- Middle section of a servo motor's body. It holds the wound iron stack, takes its 6.5 N m peak torque and carries off about 61 W.
- Datum: front joint face, positive to the rear. The rear joint face is at 41.
- Stack: 75.96 mm outside, 40 long, from 0.5 to 40.5, slid in from the rear. Its front winding ends reach radius 36.6 and must pass through.
- Both neighbouring sections: 88 mm square with corners on a 113 mm circle, and a bore of 82 H8, 5.3 deep. An O-ring 79.5 x 1.5 seals each joint against hosing.
- Four M5 tie screws run the whole length on a 69 mm square.
- Dowels of 3 mm at 26.5 / -37.5: the front one stands 4 mm out of its neighbour; the rear one is held here.
- 400 a year.

A hollow 6063 extrusion brings the square outline and most of the bore, so only the ends, the bore and the holes are cut. The aluminium also conducts the heat well.

The bore is 76 mm, 0.02 a side over the stack, which is bonded in. At 6.5 N m the bond sees 171 N over 9,550 mm², or 0.02 MPa. Heat is harder on it: over 100 degrees the aluminium bore outgrows the iron by about 0.09 mm, which would pull a cold-set bond open. So the epoxy is cured at 130 C, and the housing shrinks onto the stack as it cools and grips it at any working heat. The front opening narrows to 74: enough for the winding ends at radius 36.6, and it leaves a 1 mm shoulder at 0.5 to stop the stack.

Spigots of 81.92, each 5 long, centre both neighbours. Their O-ring grooves have a floor of 79.6, so the ring is squeezed from 1.5 to 1.2 mm, or 20%. The thinnest wall, 1.8 mm, lies under the rear groove. At the flats the wall is 6 mm.

The tie screws get 5.5 mm holes. The rear dowel has a tight seat of 2.98; the front one enters a 3.3 mm hole, since the spigot does the centring.

The model, in FreeCAD:

```python
"""Stator housing."""

import FreeCAD as App
import Part
from FreeCAD import Vector

BODY = 88
CORNER_D = 113
FRONT_L = 40
STATOR_L = 41
STATOR_AT = FRONT_L
SEAM = 0.3  # chamfer round each section's rear edge
CORNER_BREAK = 0.6  # turned chamfer on the front of its corners
LEAD_IN = 0.5
SPIGOT_D, SPIGOT_L, SPIGOT_PLAY = 82, 5, 0.08  # H8 and f7
RING_GROOVE_D, RING_GROOVE_W, RING_GROOVE_FROM = 79.6, 2, 1.2
TIE_GRID = (69, 69)  # tie screws
DOWEL_PLACE = (26.5, -37.5)
DOWEL_SEAT, DOWEL_SEAT_L, DOWEL_HOLE, DOWEL_HOLE_L = 2.98, 7, 3.3, 5
CLEARANCE = {2.5: 2.9, 3: 3.4, 4: 4.5, 5: 5.5}
FRONT_ROOM_D = 74
STACK_D = 76
SHEET, SHEETS = 0.5, 80
STACK_L = SHEET * SHEETS  # the stack is built to this length within one sheet
STACK_AT = STATOR_AT + (STATOR_L - STACK_L) / 2


def grid(across, along):
    return [(i * across / 2, j * along / 2) for i, j in ((1, 1), (-1, 1), (-1, -1), (1, -1))]


def turned(points):
    """A closed profile of (radius, z) points, revolved about z."""
    corners = [Vector(r, 0, z) for r, z in points]
    section = Part.Face(Part.makePolygon(corners + corners[:1]))
    return section.revolve(Vector(0, 0, 0), Vector(0, 0, 1), 360)


def to_axis(points):
    return turned([(0, points[0][1]), *points, (0, points[-1][1])])


def outline(length, width=BODY, corner_d=CORNER_D):
    """The square with turned corners."""
    square = Part.makeBox(width, width, length, Vector(-width / 2, -width / 2, 0))
    return square.common(Part.makeCylinder(corner_d / 2, length))


def spigot(face, way=1, play=SPIGOT_PLAY):
    """Profile of a spigot with its O-ring groove, from the face that it stands on to its tip."""
    r, groove = (SPIGOT_D - play) / 2, RING_GROOVE_D / 2
    near, far = RING_GROOVE_FROM, RING_GROOVE_FROM + RING_GROOVE_W
    steps = [(r, 0), (r, near), (groove, near), (groove, far), (r, far), (r, SPIGOT_L - LEAD_IN), (r - LEAD_IN, SPIGOT_L)]
    return [(radius, face + way * z) for radius, z in steps]


def section_body(length):
    """A length of the body's profile with its seam chamfers, and the hole for the dowel of the section in front."""
    body = outline(length)
    body = body.makeChamfer(SEAM, [e for e in body.Edges if e.CenterOfMass.z > length - 0.01])
    r = CORNER_D / 2
    body = body.cut(turned([(r - CORNER_BREAK, 0), (r + 1, 0), (r + 1, CORNER_BREAK + 1)]))
    return body.cut(bore(DOWEL_PLACE, DOWEL_HOLE_L, DOWEL_HOLE, DOWEL_HOLE_L))


def bore(place, top, d, depth):
    """A hole from the height top downward."""
    return Part.makeCylinder(d / 2, depth, Vector(*place, top - depth))


def dowel_seat(length):
    """Reamed into a section's rear face."""
    return bore(DOWEL_PLACE, length, DOWEL_SEAT, DOWEL_SEAT_L)


STATOR_SEAT_R = STACK_D / 2
STATOR_HOUSING_BORE = [
    (STATOR_SEAT_R + LEAD_IN, STATOR_L + SPIGOT_L), (STATOR_SEAT_R, STATOR_L + SPIGOT_L - LEAD_IN), (STATOR_SEAT_R, STACK_AT - STATOR_AT),
    (FRONT_ROOM_D / 2, STACK_AT - STATOR_AT), (FRONT_ROOM_D / 2, -SPIGOT_L),
]

housing = section_body(STATOR_L)
housing = housing.fuse(to_axis(spigot(0, -1)))
housing = housing.fuse(to_axis(spigot(STATOR_L))).removeSplitter()
housing = housing.cut(to_axis(STATOR_HOUSING_BORE))
for place in grid(*TIE_GRID):
    housing = housing.cut(bore(place, STATOR_L, CLEARANCE[5], STATOR_L))
housing = housing.cut(dowel_seat(STATOR_L))

result = housing.removeSplitter()
Part.show(result)
```
